- Drives a small underwater probe down and up; it turns both ways.
- Right-handed, so that its torque cancels that of a left-handed partner.
- Datum: the closed end face of the motor's bell, on the shaft axis; the bell extends upward.
- Bell: 28 mm across, 27 mm long, with two M3 threads in its end, 8 mm either side of the axis and 5.8 mm deep.
- Duct: 70 mm bore. A fixed hub and grid begin 27.5 mm up. A lower grid lies between -1 and +3 mm and has a 37.8 mm opening.
- A 3 mm line must not slip in between that opening and the hub.
- Duty: 25 N at 3,400 rpm and 0.24 N m, for a minute or so at a time.
- Flooded with seawater, 60 a year.

Twisted blades on a hollow hub suit printing in PA12 powder: no mould is needed, and hub and blades come out as one.

The hub is a sleeve over the bell, with 0.3 mm of play and a 2.2 mm wall. At 33 mm across it leaves 2.4 mm inside the lower grid's opening, too little for the line. It ends 2 mm below the fixed hub. Below the bell it tapers into a tail. Two M3 screws go up through the tail and clamp 5 mm of nylon to the bell.

Three blades reach 68 mm, 1 mm short of the duct. Their pitch is 62 mm, or 62 x 3,400 / 60 = 3.5 m/s without slip. Both edges are equally round, so reversed thrust loses little.

Each blade carries 8.3 N, about 10 mm outside the hub. With a root near 20 x 2.2 mm that bends it to some 5 MPa, low for nylon even when wet.

The part in FreeCAD (millimetres):

```python
"""Right propeller. z = 0 is the middle of the duct, 19 mm above the end face of the motor's bell."""

import math
import FreeCAD as App
import Part
from FreeCAD import Vector

CLEAR = {2.5: 2.9, 3: 3.4, 4: 4.5, 5: 5.5, 6: 6.6, 8: 8.4, 10: 10.2, 12: 12.2, 16: 16.25, 20: 20.5}
DUCT_H = 40
HUB_R = 16
HUB_Z = 8.5
TAIL_Z = -53
MOTOR_Z = 14
MOTOR_R = 14
BASE_T = 5
BELL_L = 27
PROP_SCREW_R = 8
PROP_R, PROP_PITCH, PROP_Z, BLADES = 34, 62, -4, 3
BLADE_SECTIONS = ((13, 17, 2.4), (24, 25, 1.8), (35, 25, 1.3))  # radius, chord, thickness
BELL_Z = MOTOR_Z - BASE_T - 1 - BELL_L  # the rotor's end face
ORIGIN = Vector(0, 0, 0)
AXIS = Vector(0, 0, 1)


def section(*points):
    """Half a section for a revolve about z, through points (r, z); a third number rounds that corner."""
    corners = [Vector(point[0], 0, point[1]) for point in points]
    arcs = []
    ends = []  # where the outline reaches and leaves each corner
    for i, point in enumerate(points):
        corner = corners[i]
        if len(point) == 3:
            blend = point[2]
            back = (corners[i - 1] - corner).normalize()
            ahead = (corners[(i + 1) % len(corners)] - corner).normalize()
            half_angle = back.getAngle(ahead) / 2
            reach = blend / math.tan(half_angle)
            start = corner + back * reach
            end = corner + ahead * reach
            middle = corner + (back + ahead).normalize() * (blend / math.sin(half_angle) - blend)
            arcs.append([Part.Arc(start, middle, end).toShape()])
            ends.append((start, end))
        else:
            arcs.append([])
            ends.append((corner, corner))
    edges = []
    for i in range(len(points)):
        edges.append(Part.LineSegment(ends[i - 1][1], ends[i][0]).toShape())
        edges.extend(arcs[i])
    return Part.Face(Part.Wire(edges))


def bored(place, diameter, depth, above=1):
    """A plain hole going up from a place, open below it."""
    return Part.makeCylinder(diameter / 2, depth + above, place - Vector(0, 0, above))


def slot(radius, chord, thickness, angle):
    """A blade's section at a radius: a slot with round ends, pitched by an angle in radians."""
    centre = Vector(radius, 0, PROP_Z)
    along = Vector(0, math.cos(angle), math.sin(angle))
    across = Vector(0, -math.sin(angle), math.cos(angle)) * (thickness / 2)
    straight = along * ((chord - thickness) / 2)
    tip = along * (chord / 2)
    a = centre - straight - across
    b = centre + straight - across
    c = centre + straight + across
    d = centre - straight + across
    return Part.Wire([
        Part.LineSegment(a, b).toShape(),
        Part.Arc(b, centre + tip, c).toShape(),
        Part.LineSegment(c, d).toShape(),
        Part.Arc(d, centre - tip, a).toShape(),
    ])


hand = 1

top = HUB_Z - 2
sections = []
for radius, chord, thickness in BLADE_SECTIONS:
    sections.append(slot(radius, chord, thickness, hand * math.atan(PROP_PITCH / (2 * math.pi * radius))))
blade = Part.makeLoft(sections, True, False, False, 8)
# the cylinder's seam is turned away from the blade's tip
swept = Part.makeCylinder(PROP_R, DUCT_H, Vector(0, 0, -DUCT_H / 2)).rotated(ORIGIN, AXIS, 180)
blade = blade.common(swept)

prop = section((0, TAIL_Z), (HUB_R - 4, TAIL_Z, 8), (HUB_R + 0.5, BELL_Z - 12, 40), (HUB_R + 0.5, top), (0, top)).revolve(ORIGIN, AXIS, 360)
prop = prop.multiFuse([blade.rotated(ORIGIN, AXIS, i * 360 / BLADES) for i in range(BLADES)]).removeSplitter()
prop = prop.cut(section((0, BELL_Z), (MOTOR_R + 0.3, BELL_Z), (MOTOR_R + 0.3, top - 0.6), (MOTOR_R + 0.9, top), (0, top)).revolve(ORIGIN, AXIS, 360))
for side in (1, -1):
    seat = Vector(side * PROP_SCREW_R, 0, BELL_Z - 5)
    prop = prop.cut(bored(seat, 6.2, 0, -TAIL_Z))
    prop = prop.cut(bored(seat, CLEAR[3], 5))

result = prop
Part.show(result)
```
